Main plate of an indoor serving robot; 25 a year. Positions are x/y in mm from its centre, y backward; underside 119 above the floor.
- Room: 620 × 580, rounded corners.
- M6 threads: 48 squares centred ±196/±192 (casters).
- M8 clearance: ±100/±190, ±266/±140, ±112/±260 (posts, skirt hangers; 270 N upward on each hanger of one flank).
- M6 clearance: ±196/±108; 28 × 18 rectangles centred ±156.5/−115 (wheel pivots), each with 5 mm dowels 10 ahead and behind, which set the wheel's direction.
- M5 threads: ±100/96.3, ±114/96.3, ±247/±106, ±261/±106, ±18/±97.
- M4 threads: ±69/−102, ±69/−158, ±16/142, ±68/142, −56/108, −16/108, ±13/40, ±13/−38, ±31/−228, ±66/238.5, 194.8/−236.9, 242.7/−200.8, ±215.5/−136.2, ±184.5/−189.8.
- M3 clearance: ±20/−210, ±20/−250.
- 26 mm cable holes: ±95/−130, ±55/182, 0/182.
- Keep free for drives and their springs, wheels removed sideways: beyond ±142.5, −50 to 76; beyond ±210, ±76; ±37 to ±85, ±16.
- Keep solid underneath: 10 mm rounds at ±156.5/85.8 (glued buffers that stop the drives' arms at full bump).

Nearly everything here is a hole in one plane, so a flat plate cut by laser does the job, with the small holes drilled and tapped in a jig. I take 6.35 mm 6061-T6, thick enough for the M6 threads.

The hardest load is 270 N on a flank hanger. From x = 266 to the drive opening's edge at x = 140 that is 34 N m, on a strip 182 mm wide: about 28 MPa.

The drive openings run out to the plate's edge, so a wheel slides off sideways. Two smaller windows give the motors room.

The dowels decide whether the robot runs straight. Each front one gets a reamed 5.02 mm hole, each rear one a 5.02 x 6 mm slot pointing at it. The slot fixes the direction and lets the dowels' pitch vary. All four are cut in one set-up.

The outline is 570 x 520 mm with 150 mm corners. The front and rear hangers sit right on its edge, so each gets a round ear of 13 mm radius.

CAD program (CadQuery, mm):

```python
"""Floor plate."""

import math
import cadquery as cq

HATCH_TURN = 37
HATCH_OFFSET = 43
CLEAR = {3: 3.4, 6: 6.6, 8: 9}
THIN = 1.52
THICK = 6.35
CASTER_H = 100
CASTER_HOLES = 48
RISER_H = 19.05
FLOOR_W, FLOOR_L, FLOOR_R = 570, 520, 150
FLOOR_Z = CASTER_H + RISER_H
BUSHING_D = 26


def pair(x, *rest):
    return [(x, *rest), (-x, *rest)]


def corners(x, y, about=(0, 0)):
    return [(about[0] + a * x, about[1] + b * y) for b in (-1, 1) for a in (1, -1)]


CASTERS, POSTS, JACKS = corners(196, 192), corners(100, 190), corners(196, 108)
FLANK_HANGERS, END_HANGERS, HANGER_EAR_R = corners(266, 140), corners(112, 260), 13
HANGERS = FLANK_HANGERS + END_HANGERS
CASTER_SCREWS = [p for c in CASTERS for p in corners(CASTER_HOLES / 2, CASTER_HOLES / 2, c)]
FLOOR_BUSHINGS = pair(95, -130) + pair(55, 182) + [(0, 182)]
WHEEL_D = 150
WHEEL_W = 40
TRACK = 460
AXLE_Z, WHEEL_X = WHEEL_D / 2, (TRACK - WHEEL_W) / 2
ARM_X = 147
ARM_T = 19
TAIL_R = 10
TAIL_Y = 93.5
PIVOT_Y, PIVOT_Z = -115, 40  # low and far ahead, so that traction changes the wheel's load by a third of itself only
ARM_MID = ARM_X + ARM_T / 2
GEARBOX_L = 62
MOTOR_L = 48
BLOCK_SCREWS = corners(14, 9)
BLOCK_DOWELS = [(0, -10), (0, 10)]
DOWEL_D = 5
DOWEL_SLOT_L = 6
DRIVE_WINDOW, WHEEL_WINDOW, MOTOR_WINDOW = (140, -58, 78), 156, (56, 40)  # inner edge, front and back; room for wheel and motor at full bump
BUFFER_T = 3
STOP_BRACKET_X, STOP_BRACKET_HOLES, STOP_BRACKET_DROP = 90, (10, 24), 84


def tail_at(z):
    """The y of the arm's tail's end, when that stands at this height."""
    reach = math.hypot(TAIL_Y - PIVOT_Y, AXLE_Z - PIVOT_Z)
    return PIVOT_Y + reach * math.cos(math.asin((z - PIVOT_Z) / reach))


STOP_Y = tail_at(FLOOR_Z - STOP_BRACKET_DROP + BUFFER_T + TAIL_R)
SHELL_BRACKET_X = 237
SHELL_BRACKET_Y = 106
SHELL_BRACKET_HOLES = (10, 24)
STRAP_SCREWS = corners(18, 97)
# each unit's holes and places
DRIVER = corners(69, 28), [(0, -130)]  # between the arms' pivots; like contactors and resistor it hangs under the floor plate, terminals down
CONTACTOR = pair(26, 0), pair(42, 142)
RESISTOR = pair(20, 0), [(-36, 108)]
SADDLE = pair(13, 0), [(0, 40), (0, -38)]
RADAR_HOLES, RADAR_PLACES, RADAR_TURN = pair(31, 0), [(0, -228), *pair(200, -163)], 60  # one under the floor plate, two on it, turned outward
SCANNER_AT = (0, -230)
SCANNER_HOLES = corners(20, 20)
PANEL_FLANGE = 24
PIN_FIT = 0.02

RADARS = [cq.Location((x, y, 0), (0, 0, 1), math.copysign(RADAR_TURN, x) if x else 0) for x, y in RADAR_PLACES]
HATCH_COS, HATCH_SIN = math.cos(math.radians(HATCH_TURN)), math.sin(math.radians(HATCH_TURN))
HATCH = cq.Plane(
    origin=(HATCH_OFFSET * HATCH_COS, HATCH_OFFSET * HATCH_SIN, 0),
    xDir=(HATCH_COS, HATCH_SIN, 0),
    normal=(HATCH_SIN, -HATCH_COS, 0),
)
BACK = cq.Plane(origin=(0, 0, 0), xDir=(-1, 0, 0), normal=(0, 1, 0))


def panel_fixings(plane, face, screws):
    origin = plane.origin + plane.zDir * (face - PANEL_FLANGE - THIN)
    panel = cq.Plane(origin=origin, xDir=plane.xDir * -1, normal=(0, 0, 1))
    return [panel.toWorldCoords(p).toTuple()[:2] for p in screws]


def unit_screws(holes, places):
    return [(x + a, y + b) for x, y in places for a, b in holes]


STOP_BRACKET_SCREWS = [p for y in STOP_BRACKET_HOLES for p in pair(STOP_BRACKET_X + y, STOP_Y)]
SHELL_BRACKET_SCREWS = [p for y in SHELL_BRACKET_HOLES for p in corners(SHELL_BRACKET_X + y, SHELL_BRACKET_Y)]
PIVOT_SCREWS, PIVOT_DOWELS = ([(side * ARM_MID + x, PIVOT_Y + y) for side in (1, -1) for x, y in holes] for holes in (BLOCK_SCREWS, BLOCK_DOWELS))
CHARGE_FIXINGS = panel_fixings(HATCH, 323, pair(30, 9))
POWER_FIXINGS = panel_fixings(BACK, 255, pair(66, 9))
RADAR_SCREWS = [(place * cq.Location((x, y, 0))).toTuple()[0][:2] for place in RADARS for x, y in RADAR_HOLES]
SCANNER_SCREWS = [(SCANNER_AT[0] + x, SCANNER_AT[1] + y) for x, y in SCANNER_HOLES]
HUNG_SCREWS = [p for unit in (DRIVER, CONTACTOR, RESISTOR, SADDLE) for p in unit_screws(*unit)]
FLOOR_HOLES = [
    (POSTS + HANGERS, CLEAR[8]),
    (PIVOT_SCREWS + JACKS, CLEAR[6]),
    (FLOOR_BUSHINGS, BUSHING_D),
    (CASTER_SCREWS, 6),
    (STOP_BRACKET_SCREWS + SHELL_BRACKET_SCREWS + STRAP_SCREWS, 5),
    (HUNG_SCREWS + RADAR_SCREWS + CHARGE_FIXINGS + POWER_FIXINGS, 4),
    (SCANNER_SCREWS, CLEAR[3]),
    (PIVOT_DOWELS[::2], DOWEL_D + PIN_FIT),
]


def windows(points, width, length):
    return cq.Workplane("XY").pushPoints(points).rect(width, length).extrude(THICK).edges("|Z").fillet(6)


x0, y0, y1 = DRIVE_WINDOW
plate = (
    cq.Workplane("XY")
    .rect(FLOOR_W, FLOOR_L)
    .extrude(THICK)
    .edges("|Z")
    .fillet(FLOOR_R)
    .union(cq.Workplane("XY").pushPoints(END_HANGERS).circle(HANGER_EAR_R).extrude(THICK))
    .cut(windows(pair(x0 + 100, (y0 + y1) / 2), 200, y1 - y0))  # open to the edge, so that the wheel slides off
    .cut(windows(pair(WHEEL_X - 6 + 100, 0), 200, WHEEL_WINDOW))
)
plate = (
    plate.edges("|Z")
    .filter(lambda e: abs(e.Center().x) > FLOOR_W / 2 - 0.1 and abs(e.Center().y) < WHEEL_WINDOW / 2 + 1)
    .fillet(3)
    .cut(windows(pair(ARM_X - GEARBOX_L - MOTOR_L / 2, 0), *MOTOR_WINDOW))
)

for points, d in FLOOR_HOLES:
    plate = plate.cut(cq.Workplane("XY").pushPoints(points).circle(d / 2).extrude(THICK))

# A pivot block's front dowel stands in a hole; its rear one stands in a slot that points to that hole.
dowel_slots = cq.Workplane("XY").pushPoints(PIVOT_DOWELS[1::2]).slot2D(DOWEL_SLOT_L, DOWEL_D + PIN_FIT, 90).extrude(THICK)

result = plate.cut(dowel_slots)
```
